Two batteries stand end to end in a mower's electrical box, and must stay put on a 50 degree bank. The box's wall holds them in front, and a stop only 30 mm high holds them behind. This piece holds them sideways and down, and keeps them from tipping back over the stop.

Datum: the box's floor, midway between the batteries, on the line of two M8 bolts at x = ±202 that go down into a frame tube. Together the batteries are 362 mm long and 167 mm high, with 1 mm or so of scatter. Strips of foam, 6 mm thick when free, take this up at the ends and on top. Terminal posts, 12 mm in diameter, stand on the batteries 34.5 mm behind the bolt line. Motors begin at x = ±270.

The pair weighs 11.8 kg and pushes sideways with 90 N on the bank. It also hops in jolts. Batteries are changed every few years. 300 a year.

One strip over both batteries, bolted at its feet, holds them in two directions and comes off with two screws. It is 3 mm S355, laser cut 30 mm wide and folded four times, then zinc plated.

Inside it measures 370 x 171 mm, so 4 mm is left at each end and on top. The 6 mm foam is squeezed into that and takes up the scatter. Half the width is 15 mm, which leaves 13.5 mm to the terminal posts, so the steel can't bridge them once it is bolted down. Loose, it can: the posts must be capped before the strip is lifted off or put back. The feet reach x = ±215, with 9 mm holes at ±202, well clear of the motors.

The strip's modulus is 30 x 3² / 6 = 45 mm³. On the bank, the 90 N pushes on one upright, and the top ties in the other to share it. Even so, the loaded upright takes about 4000 N mm at its foot, which is 89 MPa, a quarter of yield. With the mower's nose uphill, the batteries tip over the low stop and push the top up with about 40 N, which bends the strip less.

A strip of 2 mm DC01 is too weak: its modulus is only 20 mm³ and the stress 200 MPa, and DC01 may yield at 140 MPa. It can bend for good on the bank, before any jolt. The 3 mm strip may still bow in a hard jolt, so I want a tilt and shake test before release.

The part in FreeCAD (millimetres):

```python
"""Battery strap."""

import FreeCAD as App
import Part
from FreeCAD import Vector

CLEAR = {3: 3.4, 4: 4.5, 5: 5.5, 6: 6.6, 8: 9, 10: 11, 12: 13, 16: 17}  # clearance holes
BATTERY = (181, 77, 167)
STRAP_T = 3  # S355; 2 mm DC01 may yield on the bank
STRAP_W = 30
STRAP_BOLT_X = 202
PAD_FITTED = 4


def edges_at(shape, corners):
    """The edges across the strap at corners (x, z), on both sides of the battery."""
    points = [Vector(s * x, 0, z) for x, z in corners for s in (1, -1)]
    return [e for e in shape.Edges if any(e.CenterOfMass.distanceToPoint(p) < 1e-4 for p in points)]


wide, high, foot = BATTERY[0] + PAD_FITTED, BATTERY[2] + PAD_FITTED, STRAP_BOLT_X + 13
near = [(-foot, 0), (-wide, 0), (-wide, high), (wide, high), (wide, 0), (foot, 0)]
far = [
    (foot, STRAP_T),
    (wide + STRAP_T, STRAP_T),
    (wide + STRAP_T, high + STRAP_T),
    (-wide - STRAP_T, high + STRAP_T),
    (-wide - STRAP_T, STRAP_T),
    (-foot, STRAP_T),
]
points = [Vector(x, -STRAP_W / 2, z) for x, z in near + far]
strap = Part.Face(Part.makePolygon(points + points[:1])).extrude(Vector(0, STRAP_W, 0))

# every bend has the same inside radius
inside = [(wide, high), (wide + STRAP_T, STRAP_T)]
outside = [(wide, 0), (wide + STRAP_T, high + STRAP_T)]
strap = strap.makeFillet(STRAP_T, edges_at(strap, inside))
strap = strap.makeFillet(2 * STRAP_T, edges_at(strap, outside))

for s in (1, -1):
    strap = strap.cut(Part.makeCylinder(CLEAR[8] / 2, STRAP_T + 2, Vector(s * STRAP_BOLT_X, 0, -1)))

result = strap
Part.show(result)
```
